In a mixer's chuck a small sliding part catches a 19.05 mm shaft by its flat notch, 2 mm deep and 24 mm long, so that the shaft can't fall, and then clamps it when an M10 screw presses on its back with 6 kN. It moves radially in a 12 mm wide slot in the spindle, 22 mm long up to 11 mm from the spindle's axis and 30 mm long beyond; a collar's keyway, 12.1 mm wide, has its roof 20.5 mm from the axis, and an O-ring of 2 mm cord, in a groove with its floor at 13.5 mm, crosses 5 mm from the slot's middle, on the side away from the shaft's entry, to press the part in. The shaft enters with a 30° lead-in and must lift it by hand force, in splashes, on 1,500 units a year.

The nose has to reach the notch's flat, 7.5 mm from the axis, before anything else stops it. It ends at 7 mm, so the screw always clamps the shaft. With the bore empty, steps at 11 mm rest on the slot's ledge and keep the key from falling in.

The nose is 20.5 mm long and the head 28.5 mm, 1.5 mm shorter than their slots, because the entering shaft lifts one end first and tilts the key. At that end a 30° ramp, 2 mm high, meets the shaft's lead-in. The other end has no ramp, and the shaft hangs on it. The back is 16.5 mm from the axis, which leaves 4 mm of lift under the collar. A notch 3.2 mm wide, down to 12.5 mm, takes the O-ring.

Stainless 420 resists splashes and hardens to 48 HRC, for the screw's point and the sliding ramp. It is milled from flat bar in two set-ups, hardened, tumbled and passivated.

The part in FreeCAD (millimetres):

```python
"""Detent key. z is the distance from the spindle's axis. The steps keep it out of the empty bore; the shaft enters under the ramp and hangs on the other end."""

from math import radians, tan

import FreeCAD as App
import Part
from FreeCAD import Vector

LEAD_ANGLE = 30
DETENT_Z = 272
DETENT_W = 12
DETENT_L = 22
DETENT_HEAD = 30
DETENT_PLAY = 0.1
DETENT_X = (7, 11, 16.5)  # nose, step, back: the nose meets the shaft's flat 0.5 before the steps seat
DETENT_END_PLAY, DETENT_RAMP = 1.5, 2  # the entering shaft tilts the key, which at no slant fills its slot
ORING_Z = 267
ORING_SEAT = 12.5
ORING_NOTCH = 3.2

nose, step, back = DETENT_X
slots = []
for length, start in ((DETENT_L, nose), (DETENT_HEAD, step)):
    r = (DETENT_W - DETENT_PLAY) / 2
    x = (length - DETENT_END_PLAY) / 2 - r
    outline = Part.Wire([
        Part.LineSegment(Vector(-x, -r, start), Vector(x, -r, start)).toShape(),
        Part.Arc(Vector(x, -r, start), Vector(x + r, 0, start), Vector(x, r, start)).toShape(),
        Part.LineSegment(Vector(x, r, start), Vector(-x, r, start)).toShape(),
        Part.Arc(Vector(-x, r, start), Vector(-x - r, 0, start), Vector(-x, -r, start)).toShape(),
    ])
    slots.append(Part.Face(outline).extrude(Vector(0, 0, back - start)))
key = slots[0].fuse(slots[1]).removeSplitter()

slope = tan(radians(LEAD_ANGLE))
for length, face, inward in ((DETENT_L, nose, 1), (DETENT_HEAD, back, -1)):
    end = (DETENT_END_PLAY - length) / 2
    points = [
        Vector(end + DETENT_RAMP / slope, -DETENT_W, face),
        Vector(end - DETENT_L, -DETENT_W, face),
        Vector(end - DETENT_L, -DETENT_W, face + inward * (DETENT_RAMP + DETENT_L * slope)),
    ]
    ramp = Part.Face(Part.makePolygon(points + points[:1])).extrude(Vector(0, 2 * DETENT_W, 0))
    key = key.cut(ramp)

notch = Part.makeBox(
    ORING_NOTCH, DETENT_L, 2 * (back - ORING_SEAT),
    Vector(DETENT_Z - ORING_Z - ORING_NOTCH / 2, -DETENT_L / 2, ORING_SEAT),
)
key = key.cut(notch)

result = key.removeSplitter()
Part.show(result)
```
